One motor must turn both brush rollers of a pool robot through an endless toothed belt on each side, 80,000 belts a year. From the driving pulley's axis, the two 20-tooth roller wheels lie ±172 mm along and 92 mm below; the pulley has 17 teeth, the pitch is 10.75 mm, and two smooth 53 mm guide wheels at ±67.5 mm along and 11 mm below press on the belt's outside, their rims 7.5 mm from its pitch line. The closed path is about 990 mm, all centres are fixed, and 24 mm of width is free; the pulley gives 3 N m, in water with sand, and the belt's outside must also claw over steps.

Fixed centres mean the belt has to make its own tension. It is moulded as a round ring 3 % shorter than its path and stretched on. A band of 24 x 3 mm in TPU with a modulus of about 45 MPa then pulls 72 x 0.03 x 45 = 97 N when new. TPU that is held stretched loses about a third of its pull in the first weeks, which leaves about 65 N. The drive needs 3 N m / 29.1 mm = 103 N, and since 65 N is more than half of that, neither run goes slack at rated torque, even once the belt has settled. A ring only 2 % short would pull 65 N when new but 43 N once settled, 9 N less than the 52 N needed, and one run would then go slack.

TPU stretches over the wheels without cords, resists wear and can be injection moulded in one piece. A joined belt would have a weak place.

The path takes 990 / 10.75 = 92 teeth, each 2.8 mm high. Outside every second tooth stands a 6 mm lug, which with half the band makes up the 7.5 mm to the guide wheels. Wider spacing of the lugs leaves the band free to bend round the wheels and gives steps something to catch.

CAD program (CadQuery, mm):

```python
"""Track. Lies in XY as it runs on its wheels, or free, as the round ring that is moulded: teeth inside, a lug outside every second tooth.
On its wheels Y is up, and the driving pulley's axis is at x = 0, y = 136."""

import math
import cadquery as cq

ROLLER_X, ROLLER_Z = 172, 44
PULLEY_Z = 136
GUIDE_X, GUIDE_Z = 67.5, 125
TRACK_W = 24
TRACK_PITCH, TRACK_TEETH = 10.75, 92
BAND, TOOTH_H, LUG_H = 3, 2.8, 6
TRACK_STRETCH = 0.03  # on its wheels: 97 N in new TPU of 90 Shore A and about 65 N once it has relaxed, still over half the rated pull, so that neither run goes slack
PULLEY_TEETH, WHEEL_TEETH = 17, 20
PULLEY_R = PULLEY_TEETH * TRACK_PITCH / math.tau  # to the middle of the band
WHEEL_R = WHEEL_TEETH * TRACK_PITCH / math.tau
GUIDE_R = 26.5


def polar(r, degrees):
    return r * math.cos(math.radians(degrees)), r * math.sin(math.radians(degrees))


def belt_arcs(circles, inset=0):
    """A band laid anticlockwise round circles (u, v, radius; negative where it bends the other way): each arc's start and sweep."""
    headings = []
    for (u0, v0, r0), (u1, v1, r1) in zip(circles, circles[1:] + circles[:1]):
        headings.append(math.degrees(math.atan2(v1 - v0, u1 - u0) - math.asin((r1 - r0) / math.hypot(u1 - u0, v1 - v0))))
    return [(u, v, r - inset, headings[k - 1], (headings[k] - headings[k - 1]) % 360 - 360 * (r < 0)) for k, (u, v, r) in enumerate(circles)]


def on_arc(arc, share):
    u, v, r, heading, sweep = arc
    du, dv = polar(r, heading + share * sweep - 90)
    return u + du, v + dv


def band(circles, inset):
    """The area within a band laid round the circles, extruded over the track's width."""
    first, *others = belt_arcs(circles, inset)
    outline = cq.Workplane("XY").moveTo(*on_arc(first, 0)).threePointArc(on_arc(first, 0.5), on_arc(first, 1))
    for arc in others:
        outline = outline.lineTo(*on_arc(arc, 0)).threePointArc(on_arc(arc, 0.5), on_arc(arc, 1))
    return outline.close().extrude(TRACK_W)


TRACK_PATH = [(ROLLER_X, ROLLER_Z, WHEEL_R), (GUIDE_X, GUIDE_Z, -GUIDE_R - LUG_H - BAND / 2), (0, PULLEY_Z, PULLEY_R),
              (-GUIDE_X, GUIDE_Z, -GUIDE_R - LUG_H - BAND / 2), (-ROLLER_X, ROLLER_Z, WHEEL_R)]


def track_stations():
    """Place and heading of each tooth, from the middle of the lower run."""
    arcs = belt_arcs(TRACK_PATH)
    legs = []
    for before, arc in zip(arcs[-1:] + arcs[:-1], arcs):
        legs += [(math.dist(on_arc(before, 1), on_arc(arc, 0)), on_arc(before, 1), arc, False), (abs(arc[2] * math.radians(arc[4])), None, arc, True)]
    length, stations = sum(leg[0] for leg in legs), []
    for k in range(TRACK_TEETH):
        s = (ROLLER_X + k * length / TRACK_TEETH) % length
        for run, start, arc, bent in legs:
            if s <= run:
                step = polar(s, arc[3])
                stations.append((*on_arc(arc, s / run), arc[3] + arc[4] * s / run) if bent else (start[0] + step[0], start[1] + step[1], arc[3]))
                break
            s -= run
    return stations


free = False

if free:
    r = TRACK_TEETH * TRACK_PITCH / math.tau / (1 + TRACK_STRETCH)
    turns = [k * 360 / TRACK_TEETH for k in range(TRACK_TEETH)]
    stations = [(*polar(r, turn - 90), turn) for turn in turns]
    track = cq.Workplane("XY").circle(r + BAND / 2).circle(r - BAND / 2).extrude(TRACK_W)
else:
    stations = track_stations()
    track = band(TRACK_PATH, -BAND / 2).cut(band(TRACK_PATH, BAND / 2))

places = [cq.Location((x, y, 0), (0, 0, 1), heading) for x, y, heading in stations]
tooth = (
    cq.Workplane("XY")
    .polyline([(3, 0.8), (1.55, BAND / 2 + TOOTH_H), (-1.55, BAND / 2 + TOOTH_H), (-3, 0.8)])
    .close()
    .extrude(TRACK_W)
    .val()
)
lug = (
    cq.Workplane("XY", origin=(0, 0, 1.8))
    .polyline([(2.2, -BAND / 2 - LUG_H), (4, -0.8), (-4, -0.8), (-2.2, -BAND / 2 - LUG_H)])
    .close()
    .extrude(TRACK_W - 1 - 1.8)
    .edges("|Z and <Y")
    .fillet(1)
    .val()
)
track = track.add([tooth.moved(place) for place in places] + [lug.moved(place) for place in places[::2]]).combine()

result = track
```
